- Covers an opening in a drone's tail, so that a status lamp inside could show through while the electronics stay hidden.
- The opening is 13.4 wide and 4.3 high (mm), corners rounded 0.3. Its sides run parallel to the aircraft's long axis.
- The wall round it is 1.0 thick, of ABS, and leans 12° forward at the top.
- It is fitted from inside before the body is closed, and mustn't be pushed in or fall out when the drone is dropped.
- No load in flight; sunlight and fingers outside.
- 200,000 a year.

A lamp has to be able to show through, so the piece is smoked polycarbonate: clear enough for a lamp, dark enough to hide a board, and tough in a drop. Injection moulding gives the stepped shape in one shot.

The step does the locating. A plug of 13.3 x 4.2 mm fills the opening with 0.05 mm a side and stops 0.1 mm below the outer surface, where it is less exposed to scratches. Behind it a flange of 16.0 x 6.9 mm and 1.0 mm thick laps the wall by 1.3 mm all round. The flange carries the glue and keeps the window from falling outward.

Both faces follow the 12° lean of the wall, while the plug's sides run along the aircraft's axis like those of the opening. It therefore slides straight in.

CAD program (FreeCAD, mm):

```python
"""Tail window, drawn in its place on the aircraft: +x runs to the tail, z up, and the origin lies on the ground under the body."""

import math
import FreeCAD as App
import Part
from FreeCAD import Vector

THIN = 1.0  # the wall round the opening
TAIL_X = 44.8
ROOF = [(-68, 45.1), (-55, 46.4), (-40, 47.5), (-22, 48.2), (-10, 48.2), (10, 47.4), (28, 46.2), (46, 44.4)]
TAIL_TOP_X, LEDGE_Z = 41.2, 28.7
WINDOW_W, WINDOW_Z = 13.4, (33.1, 37.4)


def along(rows, x, column=1):
    """A column of a table, read between its rows."""
    a, b = next(((a, b) for a, b in zip(rows, rows[1:]) if x <= b[0]), rows[-2:])
    return a[column] + (b[column] - a[column]) * (x - a[0]) / (b[0] - a[0])


def pane(root, tip, inset=0.0, r=0.3):
    """The rounded window opening, moved inward by inset and run along x."""
    z0, z1 = WINDOW_Z
    box = Part.makeBox(tip - root, WINDOW_W - 2 * inset, z1 - z0 - 2 * inset,
                       Vector(root, -WINDOW_W / 2 + inset, z0 + inset))
    corners = [e for e in box.Edges if e.BoundBox.XLength > (tip - root) / 2]
    return box.makeFillet(r - inset, corners)


def profile(corners, reach=40.0):
    """An outline in x and z, run across the piece."""
    points = [Vector(x, -reach, z) for x, z in corners]
    face = Part.Face(Part.makePolygon(points + points[:1]))
    return face.extrude(Vector(0, 2 * reach, 0))


def tail_x(z):
    """The slanted tail face at height z."""
    return along([(LEDGE_Z, TAIL_X - 0.15), (along(ROOF, TAIL_TOP_X), TAIL_TOP_X)], z)


def tail_slab(out, into):
    """Side view of a layer that follows the slanted tail face."""
    return [(tail_x(30) + out, 30), (tail_x(42) + out, 42), (tail_x(42) + into, 42), (tail_x(30) + into, 30)]


through = THIN * math.hypot(1, tail_x(31) - tail_x(30)) + 0.01
flange = pane(38, 46, -1.3).common(profile(tail_slab(-through, -through - 1.0)))
window = pane(38, 46, 0.05).common(profile(tail_slab(-0.1, -through - 0.5)))
window = window.fuse(flange).removeSplitter()

result = window
Part.show(result)
```
